A highchair's backrest is locked by a steel bar across its foot. I need the part that lets a parent draw the bar with one hand, high on the back. One per chair, 30,000 a year.

Heights are from the backrest's hinge. The part runs on the rear plane of the backrest.
- Bar: 6 mm in diameter, 318 mm long, 62 mm below the hinge, touching that plane from the front. It has an M3 thread in its middle. It must rise 8 mm and stay square, as both ends lock.
- Guides: two posts of 7.2 mm on the centre line, at 40 and 280 mm, each with an 11 mm washer screwed on behind.
- Spring: 7.5 mm in diameter, 26 mm long, axis 7 mm ahead of the plane. Its upper end rests on the backrest at 176 mm.
- From 16 mm upward, ribs leave a channel 40 mm wide.

The pull starts high and must end at both sides of a long bar, so the part is an upside-down T: a 26 mm wide strip with a broad foot. At the foot, pairs of ribs grip the bar between 84 and 108 mm from the centre on each side, 6.2 mm apart for the 6 mm bar. Pulled only at its middle, the bar could tilt and leave one end locked. An M3 screw through the foot holds it.

Two slots, 7.4 mm wide with 8 mm of travel, run on the guide posts. A tab at 149 mm reaches forward under the spring, which pushes the handle down again.

At the top a ledge 34 mm wide stands out to 30 mm behind the running face for the fingers. The head is 38 mm wide, inside the 40 mm channel.

It is moulded in PP, 2.5 mm thick, with ribs along the strip against bending. It parts at the running face and needs no slides.

CAD program (FreeCAD, mm):

```python
"""Recline handle. A strip on the back of the backrest that draws the bar near both its ends; its face lies on z = 0."""

import math

import FreeCAD as App
import Part
from FreeCAD import Vector

WALL, RIB, PLAY = 2.5, 1.8, 0.3
DRAFT, CORE_DRAFT = 1, 0.6
POST_D = 7.8
SPRING_LONG = 26
BAR = (-62, -14)
BAR_D = 6
BAR_TRAVEL = 8
BAR_HOLE = 3
BACK_RIBS = (16, 82, 130, 177, 249, 299, 349, 376)
PULL_GUIDES = (40, 280)
PULL_SPRING = BACK_RIBS[3] - 1.1 - SPRING_LONG
PULL_TOP = 340
PULL_FORK = 110


def rounded_wire(corners, z, inset):
    """Wire at z through counterclockwise corners (x, y, radius), moved inward by inset."""
    up = Vector(0, 0, 1)
    points = [Vector(x, y, z) for x, y, _ in corners]
    arcs = []
    for i, (_, _, radius) in enumerate(corners):
        here = points[i]
        before = (here - points[i - 1]).normalize()
        after = (points[(i + 1) % len(points)] - here).normalize()
        half_turn = before.getAngle(after) / 2
        reach = radius * math.tan(half_turn)
        to_centre = (after - before).normalize()
        along = (before + after).normalize()
        start = here - before * reach
        middle = here + to_centre * (radius / math.cos(half_turn) - radius)
        end = here + after * reach
        arcs.append((
            start + up.cross(before) * inset,
            middle + up.cross(along) * inset,
            end + up.cross(after) * inset,
        ))
    edges = []
    for i, (start, middle, end) in enumerate(arcs):
        edges.append(Part.Arc(start, middle, end).toShape())
        edges.append(Part.LineSegment(end, arcs[(i + 1) % len(arcs)][0]).toShape())
    return Part.Wire(edges)


def rounded_prism(corners, z0, z1):
    """Solid with rounded corners, full size at z0 and narrowing toward z1."""
    inset = abs(z1 - z0) * math.tan(math.radians(DRAFT))
    return Part.makeLoft(
        [rounded_wire(corners, z0, 0), rounded_wire(corners, z1, inset)], True, True
    )


def rectangle(x, y, long_x, long_y, z):
    """Rectangular wire centred on x, y at height z."""
    dx, dy = long_x / 2, long_y / 2
    return Part.makePolygon([
        Vector(x - dx, y - dy, z),
        Vector(x + dx, y - dy, z),
        Vector(x + dx, y + dy, z),
        Vector(x - dx, y + dy, z),
        Vector(x - dx, y - dy, z),
    ])


def ribs(points, long_x, long_y, z0, z1):
    """Ribs centred on points, long_x by long_y at z0 and narrowing toward z1."""
    narrowing = 2 * abs(z1 - z0) * math.tan(math.radians(CORE_DRAFT))
    return [
        Part.makeLoft(
            [
                rectangle(x, y, long_x, long_y, z0),
                rectangle(x, y, long_x - narrowing, long_y - narrowing, z1),
            ],
            True,
            True,
        )
        for x, y in points
    ]


def slot(x, y, length, diameter, z, depth):
    """Slot along y, centred on x, y, going down from z."""
    r = diameter / 2
    d = length / 2 - r
    wire = Part.Wire([
        Part.LineSegment(Vector(x + r, y - d, z), Vector(x + r, y + d, z)).toShape(),
        Part.Arc(
            Vector(x + r, y + d, z), Vector(x, y + d + r, z), Vector(x - r, y + d, z)
        ).toShape(),
        Part.LineSegment(Vector(x - r, y + d, z), Vector(x - r, y - d, z)).toShape(),
        Part.Arc(
            Vector(x - r, y - d, z), Vector(x, y - d - r, z), Vector(x + r, y - d, z)
        ).toShape(),
    ])
    return Part.Face(wire).extrude(Vector(0, 0, -depth))


# x, y and corner radius
half = [
    (PULL_FORK + 2, BAR[0] - 9, 5),
    (PULL_FORK + 2, BAR[0] + 7, 5),
    (13, BAR[0] + 28, 15),
    (13, PULL_TOP - 40, 15),
    (19, PULL_TOP - 22, 8),
    (19, PULL_TOP, 2),
]
corners = half + [(-x, y, r) for x, y, r in reversed(half)]
handle = rounded_prism(corners, 0, -WALL)

grip_y = PULL_TOP - 3.25
grip = [
    (-17, grip_y - 1.75, 1.2),
    (17, grip_y - 1.75, 1.2),
    (17, grip_y + 1.75, 1.2),
    (-17, grip_y + 1.75, 1.2),
]
handle = handle.fuse(rounded_prism(grip, -1, -30))

rib_middle = (BAR[0] + PULL_TOP - 3) / 2
rib_long = PULL_TOP - 3 - BAR[0] + RIB
handle = handle.multiFuse(ribs([(x, rib_middle) for x in (-10, 10)], RIB, rib_long, -1, -9))
handle = handle.multiFuse(ribs([(0, y) for y in (0, 80, 160, 240)], 20, RIB, -1, -8))

bar_ribs = [
    (side * (PULL_FORK - 14), BAR[0] + y)
    for side in (-1, 1)
    for y in (-BAR_D / 2 - 1, BAR_D / 2 + 1)
]
handle = handle.multiFuse(ribs(bar_ribs, 24 + RIB, RIB, 0, 6))

handle = handle.multiFuse(ribs([(0, PULL_SPRING - RIB / 2)], 14 + RIB, RIB, 0, 12.5))
handle = handle.multiFuse(ribs([(x, PULL_SPRING + 2) for x in (-5, 5)], RIB, 4 + RIB, 0, 12))

for y in PULL_GUIDES:
    guide = slot(0, y - BAR_TRAVEL / 2, BAR_TRAVEL + POST_D - 0.4, POST_D - 0.4, 0, WALL)
    handle = handle.cut(guide)
bar_hole = Part.makeCylinder((BAR_HOLE + PLAY) / 2, WALL, Vector(0, BAR[0], -WALL))
handle = handle.cut(bar_hole)

result = handle
Part.show(result)
```
